When the little finger of a prosthetic hand bends at its knuckle, this part makes the middle joint bend with it. Coordinates are for the straight finger: origin on the knuckle pin, x along the finger, y towards its pad.

One end turns on a fixed 2 mm pin at (5.8, −1.55). The other turns on a 2 mm pin in the outer segment, at (32.13, 5.40). The middle joint is at (31, −1).

Between them the inner segment has a solid block from x = 10.1 to 21. Its underside is at y = 1.1, stepping up to 2.5 at the outer end. The step is round: it takes the last 1.7 mm on the mid-plane, but only the last 0.7 mm at the sides of the channel. Only a channel 2 mm wide, on the finger's mid-plane, is open below it. The knuckle swings 90°.

A hard grip pulls on the part with about 50 N. It gets wet and is never oiled. 120 a year.

The straight line between the pins runs through the block, so the link has to be cranked. From the fixed pin it runs below the block to a knee at (20, −0.9), then climbs to the outer pin. With the finger straight and the link in the middle of the channel, it clears the block by about 0.9 mm. The tightest spot is the edge of the step, near 60° of knuckle bend. Limbs 3.4 mm wide would run 0.02 mm into it, and nearly 0.5 mm with the link against the channel's side, so they are 2.2 mm wide (`LINK_W`). That leaves about 0.1 mm at the worst, which still needs a trial fit.

A flat strip fits the 2 mm channel: 1.2 mm of stainless spring steel, cut by laser. The knee lies 3 mm off the line of pull, so 50 N bends it with 150 N·mm. The section has 1.2 × 2.2²/6 = 0.97 mm³, which gives 155 MPa, and the direct pull adds 19 MPa. That is still low for this steel.

The eyes are 4.6 mm across, and their holes are drilled and reamed to 2.03 mm, 27.2 mm apart. The laser alone would leave them too rough to turn on a pin, and play here shows at the fingertip.

CAD program (OpenSCAD, mm):

```openscad
// Little link.

$fn = 96;

RUN = 0.03;  // reamed hole that turns on a dowel pin
SHORT = 31;
MIDDLE_Y = -1;
LINK_PIN = 2;
BASE_CRANK = 6;  // fixed end of the link
BASE_CRANK_ANGLE = -15;
LUG_CRANK = 6.5;
LUG_ANGLE = 80;
LINK_T = 1.2;
LINK_W = 2.2;  // limbs narrow enough to pass the block's step
LINK_EYE = 2.3;
LINK_KNEE = [-11, -0.9];

eps = 0.01;

function polar(radius, angle) = radius * [cos(angle), sin(angle)];

BASE_PIVOT = polar(BASE_CRANK, BASE_CRANK_ANGLE);
LUG = polar(LUG_CRANK, LUG_ANGLE);

function middle_joint(length) = [length, MIDDLE_Y];

length = SHORT;

ends = [BASE_PIVOT, middle_joint(length) + LUG];
knee = [length + LINK_KNEE[0], LINK_KNEE[1]];

module limb(from, to) {
    hull()
        for (p = [from, to])
            translate(p) circle(d = LINK_W);
}

module bar() {
    difference() {
        linear_extrude(LINK_T)
            for (end = ends) {
                limb(knee, end);
                translate(end) circle(LINK_EYE);
            }
        for (end = ends)
            translate([end[0], end[1], -eps])
                cylinder(d = LINK_PIN + RUN, h = LINK_T + 2 * eps);
    }
}

bar();
```
